Background: a roller lifts the top run of a small loader's track and keeps it tight. This part carries the roller on the side of the body and lets its height be set.

Requirements, in mm, with heights above the floor:

- Body: flat face with two 2 mm pilot holes, one above the other, at heights 26 and 18.
- Roller axis: straight above the holes, at height 38, to be set from 0.5 lower to 3 higher.
- Roller: 19.6 long. From its inner end the bore is 7.4 in diameter for 13.7, then narrows to 5.6 in a web that ends at 16.6. A washer and a 2.6 tapping screw keep it on, with about 0.2 of play at each end.
- Rear wheel: 32 in diameter, axle 20.5 behind the holes at height 21, inner face 4 from the body. It may lean by 1.3°.
- Load: 7 N downward, 13 from the body's face.
- 100 a year.

This is a plate with a stub, printed in one piece in PLA, solid, with the plate on the bed. The layers then lie across the stub, so its bending stress must stay low. The stub is 7 mm thick. The 7 N act 9.6 mm from the plate's face, which gives 67 N mm and 2 MPa.

The plate is 3.4 mm thick and 8 mm wide. Its edge then stays 0.5 mm outside the wheel's rim in side view. A wider plate would reach behind the rim, where only 0.6 mm is left for a wheel that leans. Round the stub it widens to 11 mm.

Two slots, each with 3.5 mm of travel, give the range of heights, and the screws clamp the plate where it is set.

The stub steps down to 5.2 mm through a cone, to suit the roller's web. It ends 0.2 mm beyond this web, so the washer seats on the stub and the roller stays free. A 2 mm pilot hole takes the screw.

The part in CadQuery (millimetres):

```python
"""Tensioner mount. A slotted plate, narrow enough to clear the rear wheel, with the roller's solid stub.

The origin is on the roller's axis, at the body's face. On the machine x points up, and z points out from the body.
"""

import cadquery as cq

FLOAT = 0.2  # end play
PILOT = 2.0
CLEAR = 2.9
PILOT_DEPTH = 7
ROLLER_AT = (20.5, 38)
ROLLER_W = 19.6
ROLLER_RECESS = 3
ROLLER_WEB = 2
STUB_D, STUB_END = 7, 5.2
TENSIONER_T, TENSIONER_W, TENSIONER_HEAD = 3.4, 8, 11
TENSIONER_TRAVEL = (-0.5, 3)  # down and up; it takes up 2.3 mm of track
TENSIONER_SCREWS = (26, 18)  # heights

STUB_L = ROLLER_W - ROLLER_RECESS + 2 * FLOAT

down, up = TENSIONER_TRAVEL
drops = [z - ROLLER_AT[1] for z in TENSIONER_SCREWS]
low, step = drops[-1] - up, TENSIONER_T + STUB_L - ROLLER_WEB - 2 * FLOAT
end = TENSIONER_T + STUB_L

plate = (
    cq.Workplane("XY")
    .circle(TENSIONER_HEAD / 2)
    .extrude(TENSIONER_T)
    .moveTo(low / 2, 0)
    .slot2D(-low + TENSIONER_W, TENSIONER_W)
    .extrude(TENSIONER_T)
    .pushPoints([(x - (up + down) / 2, 0) for x in drops])
    .slot2D(up - down + CLEAR, CLEAR)
    .cutThruAll()
)

stub = (
    cq.Workplane("XZ")
    .polyline([
        (0, 0),
        (STUB_D / 2, 0),
        (STUB_D / 2, step - (STUB_D - STUB_END) / 2),
        (STUB_END / 2, step),
        (STUB_END / 2, end),
        (0, end),
    ])
    .close()
    .revolve(360, (0, 0), (0, 1))
)

result = (
    plate.union(stub)
    .faces(">Z")
    .workplane(origin=(0, 0, end))
    .hole(PILOT, PILOT_DEPTH + 2)
)
```
